Round each corner of a sealed transformer tank, the cooling wall turns in small steps. This part is one step of it.
- Spans 40 between two upright seams. The next panel is turned 11° at one seam and 11° or 15° at the other
- A backing strip behind each seam needs 12 of flat surface to lie against
- Laps 8 over a steel band at top and bottom; the bands' edges are 715 apart
- Sheds at least 95 W to the air, at 306 W/m²
- Takes up 0.25 litres of swelling oil each way from flat, well below the relief valve's 33 kPa, and stays open to the oil
- May stand out 280; 6 mm rods tie its outer edge near both ends
- Weather, −25 to +40 °C
- Yearly number: 7,200

With a turn at both seams, only 40 of flat wall is left, which is room for one fin. I make it deep: 227 by 715 gives 2 x 0.227 x 0.715 = 0.32 m², which sheds 99 W.

The fin is folded from 1.2 mm S235 and is 8.4 wide outside, with a gap of 6. It stands in the middle of the panel, so 15.8 of flat sheet remains on each side. The backing strip needs 12 of that and stays 5 clear of the fin's mouth, which is open to the oil over almost its whole height.

The thin flanks do the breathing. A quarter of a litre over 0.162 m² moves them 1.5 together on average, out of the gap of 6. The pressure for this is an estimated 7 kPa, to be tested.

The panel is 731 high, which gives the 8 of lap on each band. The fin's ends are closed and drawn in 1.4 a side.

The part in FreeCAD (millimetres):

```python
"""Long fin."""

import FreeCAD as App
import Part
from FreeCAD import Vector

SHEET, OIL_GAP, FIN_PITCH, FIN_H = 1.2, 6, 40, 715
FIN_RIM = 8  # the wall laps so far over each band, which sets it and backs its seam
WALL_H = FIN_H + 2 * FIN_RIM
LONG_FIN = 227
FIN_TIP_R, PINCH_L, PINCH = 3, 20, 1.4  # the fins' ends are capped, not pinched shut; those of the deep fins are drawn in so much a side


def fin_form(depth, sheet, inset):
    """A fin toward +y with its round tip and drawn-in ends; with the sheet as inset, its hollow."""
    half, end = OIL_GAP / 2 + sheet - inset, FIN_H / 2 - inset
    flank = [(half, FIN_H / 2 - PINCH_L), (half - PINCH * (depth == LONG_FIN), end)]
    right = [(x, -z) for x, z in reversed(flank)] + flank
    outline = right + [(-x, z) for x, z in reversed(right)]
    points = [Vector(x, 0, z) for x, z in outline]
    profile = Part.Face(Part.makePolygon(points + points[:1]))
    piece = profile.extrude(Vector(0, depth, 0))

    plan = Part.makeBox(2 * half, depth - inset, 2 * end, Vector(-half, 0, -end))
    tip = [
        e for e in plan.Edges
        if abs(e.CenterOfMass.y - (depth - inset)) < 1e-4 and abs(e.CenterOfMass.z) < 1e-4
        and abs(e.Length - 2 * end) < 1e-4
    ]
    return piece.common(plan.makeFillet(FIN_TIP_R - inset, tip))


count = 1
depth = LONG_FIN
sheet = SHEET

piece = Part.makeBox(
    count * FIN_PITCH, sheet, WALL_H, Vector(-count * FIN_PITCH / 2, 0, -WALL_H / 2)
)
for i in range(count):
    place = Vector((i - (count - 1) / 2) * FIN_PITCH, 0, 0)
    piece = piece.fuse(fin_form(depth, sheet, 0).translated(place))
    piece = piece.cut(fin_form(depth, sheet, sheet).translated(place))

result = piece.removeSplitter()
Part.show(result)
```
